- Holds a floating seal ring round an impeller's eye, together with a retainer that must be shut in for good.
- Datum: the flat stainless deck on which it is welded, heights upward. The deck is flat out to 94.4 mm diameter.
- Retainer: 79.5 mm outside, its flat top at 3.4; it must not lift.
- Seal ring: 75 mm outside, 2 thick, lies on the deck itself inside the retainer.
- The impeller's shroud turns above, 6.6 over the deck at 38 mm radius and higher further out, and can sink by 1.3 during assembly.
- Clean water to 70 °C; no notable load, since the stage's pressure presses the ring down.
- Four per pump, 20,000 a year.

The seal ring already has the deck to lie on, so the cup needs no floor. It is a wall with a flange, drawn in 0.6 mm 304 sheet.

The flange reaches out to 94 mm. That leaves 5.2 mm outside the bend for the laser weld and still lies on the flat of the deck. The wall is 80 mm inside, which gives the 79.5 retainer 0.25 a side to drop in.

Once ring and retainer are in place, the upper rim is rolled inward over them to a 75 mm opening. The lip laps the retainer by 2.25 all round, with no screw or clip to come loose in the water. Finished, the cup is 4 mm high, so about 1.3 remains below the shroud even when the rotor is at its lowest.

The bends have inside radii of 1.2, two thicknesses, which the sheet takes without cracking.

CAD program (OpenSCAD, mm):

```openscad
// Neck ring cup.

$fn = 360;

NECK_RING_T = 2;
NECK_RING_FLOAT = 0.8;
CUP_D = 80;
CUP_LIP = 75;
CUP_T = 0.6;
CUP_RIM = 94;
RETAINER_H = NECK_RING_T + NECK_RING_FLOAT + CUP_T;

CUP_R = CUP_D / 2;
TOP = RETAINER_H + CUP_T;
BEND_INNER = 2 * CUP_T;
BEND_OUTER = 3 * CUP_T;
BEND_STEPS = 16;

// centres of the two bends, each shared by both faces of the sheet
UPPER_BEND = [CUP_R - BEND_INNER, RETAINER_H - BEND_INNER];
LOWER_BEND = [CUP_R + BEND_OUTER, BEND_OUTER];

function arc(centre, r, from, to) = [
    for (i = [0 : BEND_STEPS])
        let (a = from + (to - from) * i / BEND_STEPS)
        centre + r * [cos(a), sin(a)]
];

rotate_extrude()
    polygon(concat(
        // upper face of the sheet, from the lip out to the rim
        [[CUP_LIP / 2, TOP]],
        arc(UPPER_BEND, BEND_OUTER, 90, 0),
        arc(LOWER_BEND, BEND_INNER, 180, 270),
        [[CUP_RIM / 2, CUP_T]],
        // lower face, back to the lip
        [[CUP_RIM / 2, 0]],
        arc(LOWER_BEND, BEND_OUTER, 270, 180),
        arc(UPPER_BEND, BEND_INNER, 0, 90),
        [[CUP_LIP / 2, RETAINER_H]]
    ));
```
